This contact carries 1.5 A from one blade of an RJ45 plug to a circuit board. Eight stand side by side at 1.02 mm: four of these, alternating with four shorter ones whose board holes lie 0.9 mm further forward. Measure forward (toward the plug's mouth) from the centre of its board hole, and up from the board's top.

- **Board:** 1.0 mm thick, hole 0.7 mm, soldered below. It ends 3.3 mm forward.
- **Holder:** a groove 0.46 mm wide grips the contact just above and ahead of the hole. Further forward it is 0.65 mm wide and its floor falls at 20 degrees.
- **Plug blade:** bears from above, 0.7 mm forward at a height of about 3.9 mm. It needs at least 1 N, at 13 to 24 degrees to the plug's axis.
- **Comb:** guides the free end between 0 and 1.0 mm behind the hole, and holds it down below 5.05 mm.
- **Front wall:** 7.8 mm forward. Between the board and this wall the housing's floor lies about 1.0 mm below the board's top.

IEC 60603-7 prefers a width of 0.45 to 0.495 mm. Life is 750 insertions, indoors. We use 8,000,000 a year.

Round wire suits a contact this narrow: it needs no cut edge under the blade, and all its bends lie in one plane. I use 0.5 phosphor bronze, the stock size just above the preferred width, which the 0.46 groove grips by 0.04, plated with nickel and gold for the wiping.

The blade sits almost over the hole, so a straight finger would be far too short to flex. The wire therefore runs forward down the 20 degree groove, turns back round a nose and rises as an arm 8.1 long. The nose stops 0.25 short of the front wall, and the tip reaches about 0.65 into the comb.

The arm stands at 24.5 degrees under the comb, and a nominal blade presses it to about 20. The shape shown is the one held by the comb; the free arm is bent 5 degrees steeper for preload. I estimate 1.3 N at the blade, 6.6 behind the nose: 8.6 N mm over 0.0123 mm³ is 700 MPa, hence spring temper. Bends have an inside radius of 0.75, 1.5 times the wire.

The model, in CadQuery:

```python
"""Long spring, drawn from the tip inward: the arm lies along x and meets the nose at the origin, then come nose, foot and tail.

The constants are places in the jack: y runs forward from its rear, with the hole's centre at 22.3,
and z runs up from its underside, with the board's underside at 4.85 and its top at 5.85.
"""

from math import cos, radians, sin, tan
import cadquery as cq

BOARD_Z = 4.85
LONG_ROW = 22.3
TAIL_OUT = 0.5
WIRE = 0.5  # spring temper; the stock size next to the 0.45 to 0.495 that IEC 60603-7 prefers
BEND_R, NOSE_Y, NOSE_Z = 1, 28.6, 6.4
FOOT_SLOPE, ARM_SLOPE, ARM_L = 20, 24.5, 8.1
NOSE_BEND, TAIL_BEND = 180 - ARM_SLOPE + FOOT_SLOPE, 90 + FOOT_SLOPE


def foot_z(y):
    """Height of a spring's foot, on its centre line."""
    return NOSE_Z - BEND_R / cos(radians(FOOT_SLOPE)) + (NOSE_Y - y) * tan(radians(FOOT_SLOPE))


def spring_legs(row):
    """Straight lengths of the foot and the tail of a spring that stands in this row of holes."""
    setback = BEND_R * tan(radians(TAIL_BEND) / 2)
    foot = (NOSE_Y - BEND_R * sin(radians(FOOT_SLOPE)) - row) / cos(radians(FOOT_SLOPE))
    return foot - setback, foot_z(row) - BOARD_Z + TAIL_OUT - setback


row = LONG_ROW

foot, tail = spring_legs(row)
path = cq.Workplane("XY").moveTo(ARM_L, 0).lineTo(0, 0)
heading = 180
for angle, length in ((NOSE_BEND, foot), (-TAIL_BEND, tail)):
    chord = 2 * BEND_R * sin(radians(abs(angle) / 2))
    chord_angle = radians(heading + angle / 2)
    heading += angle
    path = path.tangentArcPoint(
        (chord * cos(chord_angle), chord * sin(chord_angle))
    ).polarLine(length, heading)

spring = cq.Workplane("YZ", origin=(ARM_L, 0, 0)).circle(WIRE / 2).sweep(path)

result = spring
```
